This is the outer half of a split wheel for a greenhouse robot; 200 a year. The tyre is a foam-filled 3.00-4 that can't be levered over a flange, so the rim parts at the tyre's middle plane. Take that plane as z = 0, outward positive.

The tyre seats on 101.6 mm. Its bead reaches z = 33 when free and should be squeezed by about 3 mm, since that grip carries the torque. The tyre's flank stands at z = 42; nothing should pass it.

From behind come the inner rim half, a 6 mm web, and a steel hub with a 4 mm flange. Four M6 x 20 screws pass both on a 74 mm circle and reach z = 10. The hub's spigot, 33.9 mm in diameter, ends at z = 20. A 28 mm washer and a 21 mm hexagon nut follow, tightened from outside.

The wheel carries about 500 N and 65 N m at peak. It gets wet and is seen from the side.

Torque goes from four screws through the spokes into the bead seat. At peak each screw's share is 65 N m / 0.037 m / 4 = 440 N. That is little, and 6061 aluminium turned from bar needs no casting tool at 200 a year.

The flange's inner face lies at z = 30, which squeezes the bead by 3 mm. The flange is 4 mm thick and 135 mm across, and the rim ends at z = 34, inside the tyre's flank.

The 34 mm bore centres on the hub's spigot and runs right through, so a socket reaches the nut. Four milled windows lighten the 28 mm deep disc and leave 17 mm spokes, set 4 mm off centre. The screw holes follow the spokes' middle lines, with 5.5 mm of metal on each side of the thread. They are blind, tapped 14 mm deep from behind: the screws engage 10 mm, and the outer face stays closed. The rim is anodised against the damp.

CAD program (CadQuery, mm):

```python
"""Outer rim. z runs outward, as in the brief, but the tyre's middle plane is on z = 62 here."""

import math
import cadquery as cq

WHEEL_Z, RIM_D, BEAD_D, RIM_W, RIM_FLANGE = 62, 135, 101.6, 68, 4
RIM_BORE = 92
RIM_MOUTH = 104
SPOKE_FACE = 90
RIM_PILOT_D = 34
RIM_CIRCLE = 74
SPOKE_W, SPOKE_SWIRL, WINDOW_R, WINDOW_CORNER = 17, 4, (23, 45), 5.5


def circle_of_four(d, start=45):
    return [(d / 2 * math.cos(math.radians(start + 90 * k)), d / 2 * math.sin(math.radians(start + 90 * k))) for k in range(4)]


def outer_rim_profile():
    face, pilot = WHEEL_Z + RIM_W / 2, RIM_PILOT_D / 2
    return [(pilot, WHEEL_Z + 0.5), (pilot + 0.5, WHEEL_Z), (BEAD_D / 2 - 0.5, WHEEL_Z), (BEAD_D / 2, WHEEL_Z + 0.5),
            (BEAD_D / 2, face - RIM_FLANGE), (RIM_D / 2 - 1, face - RIM_FLANGE), (RIM_D / 2, face - RIM_FLANGE + 1), (RIM_D / 2, face - 1), (RIM_D / 2 - 1, face),
            (RIM_MOUTH / 2, face), (RIM_BORE / 2, SPOKE_FACE), (pilot + 1, SPOKE_FACE), (pilot, SPOKE_FACE - 1)]


def rim_window():
    """One of the four windows; the spokes leave the hub off its centre."""
    height = WHEEL_Z + RIM_W
    quadrant = (
        cq.Workplane("XY")
        .box(RIM_D, RIM_D, height, centered=False)
        .translate((SPOKE_W / 2 - SPOKE_SWIRL, SPOKE_W / 2 + SPOKE_SWIRL, 0))
    )
    return (
        cq.Workplane("XY")
        .circle(WINDOW_R[1])
        .circle(WINDOW_R[0])
        .extrude(height)
        .intersect(quadrant)
        .edges("|Z")
        .fillet(WINDOW_CORNER)
    )


RIM_SCREWS = circle_of_four(RIM_CIRCLE, math.degrees(math.asin(2 * SPOKE_SWIRL / RIM_CIRCLE)))
RIM_TAP, RIM_DRILL = 14, 18

rim = cq.Workplane("XZ").polyline(outer_rim_profile()).close().revolve(360, (0, 0, 0), (0, 1, 0))

window = rim_window()
for k in range(4):
    rim = rim.cut(window.rotate((0, 0, 0), (0, 0, 1), 90 * k))

screws = cq.Workplane("XY", origin=(0, 0, WHEEL_Z)).pushPoints(RIM_SCREWS)
rim = rim.cut(screws.circle(6 / 2).extrude(RIM_TAP))
rim = rim.cut(screws.circle(5 / 2).extrude(RIM_DRILL))

result = rim
```
